- A cross rail in the frame of a robot cart's cabinet. Four are used: two carry a shelf, two carry the deck's supports.
- It fits between two upright posts whose faces are 412 mm apart. Each post has a bracket under the rail with an M6 screw 22 mm from the post.
- The worst placed one bears the front of a plate on which a robot arm stands: 1,200 N, shared by two M6 screws 130 mm either side of the rail's middle.
- The others take a single M6 screw in the middle, or none; a shelf just rests on them.
- Sag under the arm should stay below 0.3 mm.
- Outward, a panel leaves 26 mm from the rail's middle line. Within 20 mm of each post, a fin on the post, to which the panel is screwed, leaves only 20 mm.
- Dry, inside the cabinet. 160 a year.

Four places with different screw positions would mean several drilled rails. A standard 40 x 40 mm aluminium profile with an 8 mm slot in each side avoids that: sliding nuts go wherever a screw is needed, so one undrilled piece serves all four.

The size is checked at the arm's plate. Each screw brings 600 N, 76 mm from the post: 600 x 76 = 45,600 N mm. The section has a modulus of about 5,800 mm³, which gives 8 N/mm², and the rail sags about 0.1 mm if its ends are taken as free to tilt. Half the width, 20 mm, stays 6 mm short of the panel but just touches the posts' fins, so no wider profile would fit. The M6 screws have 0.3 mm of play each way in the brackets' 6.6 mm holes, which lets the rail sit slightly further in where profile or fin is a little thick.

The only work is a saw cut at each end. The rail is 411.6 mm long, so it drops between the posts with 0.2 mm at each end, and the brackets take up the difference. It stays uncoated, since it is dry and hidden.

The part in FreeCAD (millimetres):

```python
"""End rail, drawn upright: its length runs along z, with the origin in its middle. In the cabinet it lies level."""

import FreeCAD as App
import Part
from FreeCAD import Vector

WIDTH = 572
CORNER = 80
POST_X0 = WIDTH / 2 - CORNER
PROFILE = 40
LIP = 4.5


def rounded_bar(size, radius, height, x=0, y=0):
    """A square bar with rounded long edges, centred on (x, y, 0)."""
    bar = Part.makeBox(size, size, height, Vector(x - size / 2, y - size / 2, -height / 2))
    return bar.makeFillet(radius, [e for e in bar.Edges if e.BoundBox.ZLength > height / 2])


def slot(at, height):
    """The 8 slot of a 40 profile, cut in from a face that looks along the y of at."""
    half = [(4, 1), (4, -LIP), (10, -LIP), (10, -7), (4.5, -12.25)]
    points = half + [(-x, y) for x, y in half[::-1]]
    wire = Part.makePolygon([Vector(x, y, -height / 2) for x, y in points + points[:1]])
    return Part.Face(wire).extrude(Vector(0, 0, height)).transformed(at.toMatrix())


length = 2 * POST_X0
height = length - 0.4

cuts = []
for k in range(4):
    turn = App.Placement(Vector(0, 0, 0), App.Rotation(Vector(0, 0, 1), 90 * k))
    cuts.append(slot(turn * App.Placement(Vector(0, PROFILE / 2, 0), App.Rotation()), height))
for x in (-29.5 / 2, 29.5 / 2):
    for y in (-29.5 / 2, 29.5 / 2):
        cuts.append(rounded_bar(5.5, 1.5, height, x, y))
cuts.append(Part.makeCylinder(3.4, height, Vector(0, 0, -height / 2)))

rail = rounded_bar(PROFILE, 4, height).cut(cuts)

result = rail
Part.show(result)
```
